- Closes the sloping front of a tracked robot between its side walls, stiffens them there, and holds two lamps.
- Datum: the plate's outer face and a level line across it, on which the lamps sit. The face slopes at 45 degrees.
- Side walls: inner faces 138 mm apart. Each has two M3 clearance holes, 6 mm above and 6 mm below the line, measured along the slope, and 7 mm behind the face.
- Lamp holders: 9 mm holes, 104 mm apart.
- A wheel's lock nut, 10 mm across flats, stands 7 mm inward from each wall. Its centre is 20.9 mm below the line and 4.6 mm behind the face.
- A shelf's front edge passes above: its lower corner is 17 mm up from the line and 2.8 mm in front of the face.
- Light knocks in dry rooms. 3,000 a year.

The lock nuts decide the outline. Near the walls the plate reaches only 13 mm below the lamp line, which leaves about 2 mm to the nut's corners. Between the nuts there is room, and the lower edge runs out to a blunt point almost 8 mm further down. At the top, a brow up to 80 mm wide rises to 16.5 mm and narrows the gap under the shelf from about 5 to 2 mm.

It is 2 mm aluminium 5052-H32, laser cut, with one flange bent back at each end, then powder coated. The flanges lie against the walls and are 12 mm deep. With its screw 7 mm behind the face, an M3 nut with a flat toward the bend clears it by 0.25 mm. The screw holes are so close to the bends that they are drilled afterwards.

Three slots 3.6 mm wide form a grille between the lamps.

CAD program (build123d, mm):

```python
"""Nose plate, drawn lying flat: z = 0 is its outer face, x = 0 the lamp line, and +x runs up the slope."""

from build123d import *

SHEET = 2
BEND_R = 2
BEND_OUT = BEND_R + SHEET
M3_HOLE = 3.4
FRAME_IN = 69  # half the room between the side plates
FLANGE_SCREW_DEPTH = 7
FLANGE_DEPTH = 12
SIDES = {"left": -1, "right": 1}
NOSE_HALF = 13
NOSE_PEAK, NOSE_PEAK_HALF = 21, 43
NOSE_BROW, NOSE_BROW_HALF = 16.5, (37, 40)
END_SCREW_X = 6
GRILLE_W = 3.6
GRILLE_SLOTS = [(-39, 39, -7.5), (-43, 43, 0), (-39, 39, 7.5)]
LAMP_D, LAMP_Y = 9, 52
FLANGE_R = 2


def rounded(corners):
    """A face through corners (x, y, radius)."""
    with BuildSketch() as face:
        Polygon(*[c[:2] for c in corners], align=None)
        for x, y, r in corners:
            if r:
                fillet(face.vertices().sort_by_distance((x, y, 0))[0], r)
    return face.sketch if face.sketch.faces()[0].normal_at().Z > 0 else Sketch([-face.sketch.faces()[0]])


def slots(rows, width, across=True):
    """Slots given as (from, to, place), along y if across, else along x."""
    with BuildSketch() as sketch:
        for start, end, at in rows:
            middle = (start + end) / 2
            with Locations((at, middle) if across else (middle, at)):
                SlotOverall(end - start, width, rotation=90 * across)
    return sketch.sketch


def bend(x_from, x_to, y, z, side):
    """A quarter bend along x between a level sheet with its top at z and an upright one with its outer face at side * y."""
    with BuildPart() as part:
        with BuildSketch(Plane.YZ.offset(x_from)):
            with Locations((side * (y - BEND_OUT), z - BEND_OUT)):
                Circle(BEND_OUT)
                Circle(BEND_R, mode=Mode.SUBTRACT)
                Rectangle(BEND_OUT, BEND_OUT, align=(Align.MIN if side > 0 else Align.MAX, Align.MIN), mode=Mode.INTERSECT)
        extrude(amount=x_to - x_from)
    return part.part


END_SCREWS = [(x, -FLANGE_SCREW_DEPTH) for x in (-END_SCREW_X, END_SCREW_X)]


def flange_face(x_from, x_to):
    """An end flange of a cross plate below its bend, in (x, z) from the plate's outer face."""
    with BuildSketch() as face:
        add(rounded([(x_from, -BEND_OUT, 0), (x_from, -FLANGE_DEPTH, FLANGE_R), (x_to, -FLANGE_DEPTH, FLANGE_R), (x_to, -BEND_OUT, 0)]))
    return face.sketch


def cross_plate(face, x_from, x_to, screws):
    """A face with its top at z = 0 and a flange turned down at each end, to fit between the side plates."""
    with BuildPart() as plate:
        extrude(face, amount=SHEET, dir=(0, 0, -1))
        for side in SIDES.values():
            add(bend(x_from, x_to, FRAME_IN, 0, side))
            extrude(Plane.XZ.offset(-side * FRAME_IN) * flange_face(x_from, x_to), amount=SHEET, dir=(0, -side, 0))
        with BuildSketch(Plane.XZ):
            with Locations(*screws):
                Circle(M3_HOLE / 2)
        extrude(amount=FRAME_IN, both=True, mode=Mode.SUBTRACT)
    return plate.part


FACE_HALF = FRAME_IN - BEND_OUT
NOSE_FLANGE = (-NOSE_HALF, NOSE_HALF, END_SCREWS)


def both_halves(half):
    """Corners (x, y, radius) of the +y half, followed by their mirror images."""
    return half + [(x, -y, r) for x, y, r in reversed(half) if y]


def grille_face(half):
    with BuildSketch() as face:
        add(rounded(both_halves(half)))
        add(slots(GRILLE_SLOTS, GRILLE_W), mode=Mode.SUBTRACT)
        with Locations((0, -LAMP_Y), (0, LAMP_Y)):
            Circle(LAMP_D / 2, mode=Mode.SUBTRACT)
    return face.sketch


def nose_face():
    return grille_face([(NOSE_BROW, NOSE_BROW_HALF[0], 1), (NOSE_HALF, NOSE_BROW_HALF[1], 1), (NOSE_HALF, FACE_HALF, 0),
                        (-NOSE_HALF, FACE_HALF, 0), (-NOSE_HALF, NOSE_PEAK_HALF, 10), (-NOSE_PEAK, 0, 10)])


result = cross_plate(nose_face(), *NOSE_FLANGE)
```
